The electronics of an outdoor machine sit in a steel cabinet with a large rear door. This part seals the door to IP54.

Positions are from the middle of the door frame; x points away from the hinges.

- The frame is flat, 884 x 335 mm outside, with an opening of 830 x 281 mm whose corners have a 12 mm radius.
- Seven nut heads stand on it, 10 mm across and 2 mm high: at x -143, 143 and 428, each at 153.5 mm above and below the middle, and one at x 428, height 0.
- The door closes on these heads, so the gap is always 2 mm.
- The door is opened often, and the seal must stay on the frame.
- Temperature: winter frost to summer sun.
- 50 a year.

The nut heads fix the gap at 2 mm, so the seal's free thickness decides how hard it is pressed. Closed-cell foam of 3 mm is squeezed by a third, enough to follow a slightly uneven sheet-metal door without pushing it open between the screws.

It is one closed ring cut from self-adhesive sheet, with no joints at the corners for water to find. The adhesive keeps it on the frame when the door opens.

Outside it measures 880 x 331 mm, 2 mm inside the frame's edge all round. Inside it follows the opening, which makes the ring 25 mm wide.

Holes of 10.5 mm clear the nut heads. Almost 8 mm of foam remain between each hole and the opening, so water that gets in along a screw still meets a seal.

The part in FreeCAD (millimetres):

```python
"""Door gasket."""

import FreeCAD as App
import Part
from FreeCAD import Vector

SIDES = (-1, 1)  # below and above the middle
SKIN = 2
SHEET = 3
RIVET_HEAD = (10, 2)
FRAME_TOP = 380
CAB_HALF = 444
CAB_TOP = 720
CAB_IN = CAB_HALF - SKIN
CAB_FLOOR = FRAME_TOP + SHEET
CAB_TALL = CAB_TOP - SKIN - CAB_FLOOR
DOOR_RIM = 27
DOOR_SCREWS = [(k * (CAB_IN - 14) / 3, s * (CAB_TALL / 2 - 14)) for s in SIDES for k in (-1, 1, 3)] + [(CAB_IN - 14, 0)]


def rounded_plate(length, width, radius):
    """A sheet centred on the origin, with its upright edges rounded."""
    plate = Part.makeBox(length, width, SHEET, Vector(-length / 2, -width / 2, 0))
    upright = [e for e in plate.Edges if abs(e.CenterOfMass.z - SHEET / 2) < 0.01]
    return plate.makeFillet(radius, upright)


def make_door_gasket():
    """It is drawn at its free thickness; the door squeezes it by a third."""
    gasket = rounded_plate(2 * CAB_IN - 4, CAB_TALL - 4, 6)
    opening = rounded_plate(2 * (CAB_IN - DOOR_RIM), CAB_TALL - 2 * DOOR_RIM, 12)
    holes = [Part.makeCylinder(RIVET_HEAD[0] / 2 + 0.25, SHEET, Vector(x, y, 0)) for x, y in DOOR_SCREWS]
    return gasket.cut([opening] + holes)


result = make_door_gasket()
Part.show(result)
```
